- Closes the long gap between a guide rail and the carriage leg beside it, against dust from below and grease loss from above.
- Measured from rail centre and rail foot: the rail's side is at x 14. The leg offers a shoulder at x 20.8 and a ceiling at y 10, with an R0.5 corner between them.
- The carriage is 105.6 mm long over its end caps. In each cap, the last 12.5 mm, a ledge at y 7.4 carries the part between x 17.6 and 20.8. On the ledge's rail side a rib, x 16.3 to 17.6, stands up to y 8.8 and keeps the part from the rail.
- It is bonded to a steel strip, 3 x 1.5 mm and 103 mm long, at x 17.7 to 20.7 and y 7.4 to 8.9.
- It slides in lengthwise after the caps are on.
- Nothing below y 5.
- Rail speed 2 m/s, low drag, grease, up to 70 °C.
- 40,000 a year.

Nitrile rubber stands the grease. It is pressed and cured on the steel strip, which keeps the long piece straight.

The rubber lies 1 mm thick over the strip and fills the seat with 0.1 mm play, so it can slide in. A bead 0.3 mm high along the top bridges that play and seals against leg and caps.

Toward the rail the rubber runs on as a thin web to a knee at x 15.5, and the lip hangs down from there. The tip is drawn 0.3 mm into the rail. Hanging from a knee, it bends instead of being squashed, which keeps drag low. It ends in a small flat, so the mould needs no knife edge.

The lower edges at both ends are chamfered 0.5 mm to lead the part into the caps. The upper outer corner has the same 0.5 mm radius as its seat.

CAD program (FreeCAD, mm):

```python
"""Under seal."""

import math

import FreeCAD as App
import Part
from FreeCAD import Vector

RAIL_W = 28
BODY_L = 80.6
CAP_T = 12.5
LIP_LAND = 0.6
LIP_PRESS = 0.3
STRIP_W, STRIP_T, STRIP_INSET = 3, 1.5, 1.3  # the under seal's backbone
WEB_T, KNEE_X, WIPE_Y = 1, 15.5, 8  # its lip hangs from a knee, so that it bends on the rail
PAD_X0, PAD_Y0 = 17.7, 7.4  # its pad, caught in the caps
PAD_X1, PAD_Y1 = PAD_X0 + STRIP_W, PAD_Y0 + STRIP_T + WEB_T
PAD_CHAMFER = 0.5
BEAD_H = 0.3
REBATE_R = 0.5
UNDER_L = BODY_L + 2 * CAP_T


def under_seal_section(z):
    tip, bead = RAIL_W / 2 - LIP_PRESS, (PAD_X0 + PAD_X1) / 2
    points = [Vector(x, y, z) for x, y in (
        (PAD_X1 - REBATE_R, PAD_Y1), (bead + BEAD_H, PAD_Y1), (bead, PAD_Y1 + BEAD_H), (bead - BEAD_H, PAD_Y1), (KNEE_X, PAD_Y1),
        (tip, WIPE_Y), (tip + LIP_LAND, WIPE_Y - LIP_LAND), (KNEE_X + WEB_T / 2, PAD_Y1 - WEB_T),
        (PAD_X0, PAD_Y1 - WEB_T), (PAD_X0, PAD_Y0), (PAD_X1, PAD_Y0), (PAD_X1, PAD_Y1 - REBATE_R))]
    r45 = REBATE_R * math.sqrt(0.5)
    middle = Vector(PAD_X1 - REBATE_R + r45, PAD_Y1 - REBATE_R + r45, z)
    rebate = Part.Arc(points[-1], middle, points[0]).toShape()
    return Part.Face(Part.Wire(Part.makePolygon(points).Edges + [rebate]))


def make_under_seal_strip():
    length = UNDER_L - 2 * STRIP_INSET
    return Part.makeBox(STRIP_W, STRIP_T, length, Vector(PAD_X0, PAD_Y0, -length / 2))


section, strip = under_seal_section(-UNDER_L / 2), make_under_seal_strip()
seal = section.extrude(Vector(0, 0, UNDER_L))
pad_edges = [e for e in seal.Edges
             if abs(e.CenterOfMass.y - PAD_Y0) < 1e-4 and abs(abs(e.CenterOfMass.z) - UNDER_L / 2) < 1e-4]
seal = seal.makeChamfer(PAD_CHAMFER, pad_edges)  # leads it into the catches

result = seal.cut(strip).removeSplitter()
Part.show(result)
```
